The sheet-metal shell of a transport robot, 580 x 820 mm with 90 mm corners, is screwed down from above onto a rim that this part gives the frame. From the robot's centre, x across and y forward, the rim lies on two 25 mm members at x ±230, y -327 to 365, with 3 mm up to the shell, whose M4 screws are at (±270, -294), (±270, 300), (±252, -17), (±85, -363), (±172, 388) and (250, -365). It must leave free a battery, electronics and the foot of a deck (x ±208, y -320 to 262) between the members, a mast 220 mm wide at its foot from y 285 forward, a switch bay up to y -376 and 292 wide, side recesses in to x ±270 from y -200 to 160, and the rail posts' 10.5 mm screw heads at (±260, ±252), (260, 132), (±156, -384), (±138, 362) and (±92, 362); a person's 200 N push on the shell passes through it, and 200 are needed a year.

The 3 mm gap sets the thickness: one flat piece of 3.04 mm S235, cut by laser and welded to the members. Shared over eleven screws, a 200 N push is 18 N each, so strength decides little.

The screws need threads that can't be reached from below once the robot is built. Eleven 5.4 mm holes take M4 self-clinching nuts, pressed in while the plate is still loose.

The outline is 564 x 800 mm, 8 and 10 mm inside the shell. A window 450 mm wide clears the battery, electronics and deck and still leaves the plate 17.5 mm on each long member; its rear edge, at y -322, lies 2 mm behind the deck's foot. The front is open over 316 mm for the mast and four screw heads. At the rear a 336 mm notch clears the switch bay and two screw heads, and leaves a 49 mm strip that ties the two sides together. Side notches start at x 262, 8 mm inside the recesses. Holes of 16 mm clear the other five screw heads.

The part in OpenSCAD (millimetres):

```openscad
// Top plate. A rim on the frame into which the shell is screwed; it is open at the front for the mast.

$fn = 192;

T_PANEL = 1.9;
T_TOP = 3.04;
CLINCH_HOLE = 5.4;  // for M4 self-clinching nuts

// Each spot and its mirror image across the centre line.
function both(spots) = [for (spot = spots, side = [-1, 1]) [side * spot[0], spot[1]]];

BODY_W = 580;
BODY_L = 820;
BODY_R = 90;
SHELL_TOP = 220;
LEDGE_Z = SHELL_TOP - T_PANEL;
RECESS_Y = -20;
RECESS_HALF = 148;
RECESS_RUN = 32;
BAY_TOP_Y = -376;
LEDGE_SCREWS = concat(
    both([[270, -294], [270, 300], [252, -17], [85, -363], [172, 388]]),
    [[250, -365]]
);
RAIL_X = 260;
SIDE_POSTS = concat(both([[RAIL_X, -252], [RAIL_X, 252]]), [[RAIL_X, 132]]);
FRAME_TOP = LEDGE_Z - T_TOP;
LONG_X = 230;
LONG_END = 365;
CROSS_YS = [-315, -35, 240];

// A rounded rectangle on the centre line, between two values of y.
module rounded(width, ys, radius) {
    translate([0, (ys[0] + ys[1]) / 2])
        offset(r = radius)
            square([width - 2 * radius, ys[1] - ys[0] - 2 * radius], center = true);
}

module holes(spots, d) {
    for (spot = spots)
        translate(spot)
            circle(d = d);
}

module profile() {
    recess = RECESS_HALF + RECESS_RUN + 6;

    difference() {
        rounded(BODY_W - 16, [10 - BODY_L / 2, BODY_L / 2 - 10], BODY_R - 8);
        rounded(2 * LONG_X - 10, [CROSS_YS[0] - 7, LONG_END + 5], 6);
        rounded(2 * 158, [0, BODY_L], 6);
        rounded(2 * 168, [-BODY_L, BAY_TOP_Y + 5], 6);
        for (spot = both([[BODY_W / 2 + 2, RECESS_Y]]))
            translate(spot)
                rounded(60, [-recess, recess], 6);
        holes(SIDE_POSTS, 16);  // for the posts' screw heads
        holes(LEDGE_SCREWS, CLINCH_HOLE);
    }
}

translate([0, 0, FRAME_TOP])
    linear_extrude(height = T_TOP)
        profile();
```
